Behind the bumper's nose, a driverless pallet truck carries a stop button, a depth camera and a charging socket, and one part holds all three. Heights are from the floor, widths from the truck's middle, depths from the bumper's rear face. The bumper is 4 mm thick, with openings 72 × 50 mm at ±108 and one of 74 × 36 mm at the middle, all centred 82 high. A steel sill stands 3 mm behind the bumper, with M4 threads at ±100, 125 high; below 114 high it is cut away within ±149. The front cover, 3 mm thick, lies in the same gap: its lower edge is 138 high as far as ±146, and from there runs down and outward at 45°. Button and socket need 22 mm panel holes and stand 20 and 12 mm proud of their seats; the button must be easy to hit, the socket sheltered. The camera measures 70 × 32 × 22 mm, has two M3 threads 45 mm apart in its back, and should not stand out. Indoor dust, 200 trucks a year.

Three pockets with flat seats at different depths, joined by a thin plate, come out of one mould. The pod is black ABS with 3 mm walls, and the pockets have 1° of draft.

Its plate just fills the 3 mm between bumper and sill. The pockets match the bumper's openings and reach back through the sill's cut-out, with 2 mm to spare at the sides. The plate ends 135 high and its upper corners are clipped, which keeps it at least 3 mm from the front cover.

The outer two pockets are 14 mm deep. That leaves the socket's rim 6 mm behind the bumper's front, while the stop button stands 2 mm in front of it, where a palm finds it. The pocket's black floor alone would be wrong behind an emergency stop, whose red button needs a yellow ground. So a yellow adhesive disc, 48 mm across with a 22.5 mm hole, is stuck to the floor, which is 49.5 mm high, and held under the button's collar. It is a film of 0.2 mm, and brings the button forward by no more than that. The middle pocket is 22 mm deep, as deep as the camera, so its glass lies behind the 4 mm bumper. Its floor has two screw holes and a 14 mm hole for the leads.

Two countersunk M4 screws hold the plate to the sill, so their heads do not touch the bumper.

CAD program (FreeCAD, mm):

```python
"""Sensor pod. Lies between bumper and sill: stop button, depth camera and charging socket stand in its pockets."""

import math
import FreeCAD as App
import Part
from FreeCAD import Vector

COVER_T = 3
DRAFT = 1
CLEAR = {3: 3.4, 3.5: 3.9, 4: 4.5, 4.2: 4.6, 5: 5.5, 6: 6.6, 8: 9, 10: 11, 12: 13.5}  # holes for screws
BUTTON_HOLE = 22.5
POD_Z, POD_PITCH, POD_FLOOR, POCKET, POCKET_R = 82, 108, 14, (72, 50), 4
POD_HALF, POD_H, POD_TOP, POD_SCREW = 165, 60, 135, (100, 125)
CAMERA, CAMERA_SCREWS = (70, 32, 22), 45
POCKETS = ((POD_PITCH, *POCKET, POD_FLOOR), (-POD_PITCH, *POCKET, POD_FLOOR), (0, CAMERA[0] + 4, CAMERA[1] + 4, CAMERA[2]))  # x, width, height, depth
REAR = Vector(0, 1, 0)


def each_side(*points):
    """The points, then their mirror images across x = 0."""
    return [*points, *((-x, *rest) for x, *rest in points)]


def outline(y, *points):
    """A closed wire through the points (x, z) at that y; a third number rounds that corner."""
    spots = [Vector(p[0], y, p[1]) for p in points]
    corners = []
    for before, at, after, point in zip(spots[-1:] + spots[:-1], spots, spots[1:] + spots[:1], points):
        if len(point) > 2:
            come, go = (at - before).normalize(), (after - at).normalize()
            r, half = point[2], come.getAngle(go) / 2
            reach = r * math.tan(half)
            middle = at + (go - come).normalize() * (r / math.cos(half) - r)
            corners.append((at - come * reach, middle, at + go * reach))
        else:
            corners.append((at,))
    edges = []
    for before, corner in zip(corners[-1:] + corners[:-1], corners):
        edges.append(Part.LineSegment(before[-1], corner[0]).toShape())
        if len(corner) > 1:
            edges.append(Part.Arc(*corner).toShape())
    return Part.Wire(edges)


def symmetric(y, *half):
    """A closed wire from its right half, bottom to top."""
    return outline(y, *half, *((-x, *rest) for x, *rest in half[::-1]))


def bores(d, depth, places):
    """Cylinders for holes, each going rearwards from its place."""
    return [Part.makeCylinder(d / 2, depth, Vector(*p), REAR) for p in places]


def pod_pockets(depth=0):
    """The pod's pockets as solids, grown by so much."""
    pockets = []
    for x, w, h, floor in POCKETS:
        wires = []
        for y in (0, floor + depth):
            grow = depth - y * math.tan(math.radians(DRAFT))
            right, up, r = w / 2 + grow, h / 2 + grow, POCKET_R + grow
            wire = symmetric(y, (right, POD_Z - up, r), (right, POD_Z + up, r))
            wires.append(wire.translated(Vector(x, 0, 0)))
        pockets.append(Part.makeLoft(wires, True, True))
    return pockets


drilled = True

cups, pockets = pod_pockets(COVER_T), pod_pockets()
profile = symmetric(0, (POD_HALF, POD_Z - POD_H / 2), (POD_HALF, POD_TOP - 22, 6), (POD_HALF - 22, POD_TOP, 6))
pod = Part.Face(profile).extrude(REAR * COVER_T)
pod = pod.multiFuse(cups).removeSplitter()

holes = bores(BUTTON_HOLE, COVER_T, each_side((POD_PITCH, POD_FLOOR, POD_Z)))  # a yellow disc of 48 is stuck round the stop button's, at -x
holes += bores(14, COVER_T, [(0, CAMERA[2], POD_Z)])
holes += bores(CLEAR[3], COVER_T, each_side((CAMERA_SCREWS / 2, CAMERA[2], POD_Z)))
if drilled:
    places = each_side((POD_SCREW[0], 0, POD_SCREW[1]))
    holes += bores(CLEAR[4], COVER_T, places)
    head = 2.24 * 4 / 2
    holes += [Part.makeCone(head, 0, head, Vector(*p), REAR) for p in places]

for tool in pockets + holes:
    pod = pod.cut(tool)

result = pod.removeSplitter()
Part.show(result)
```
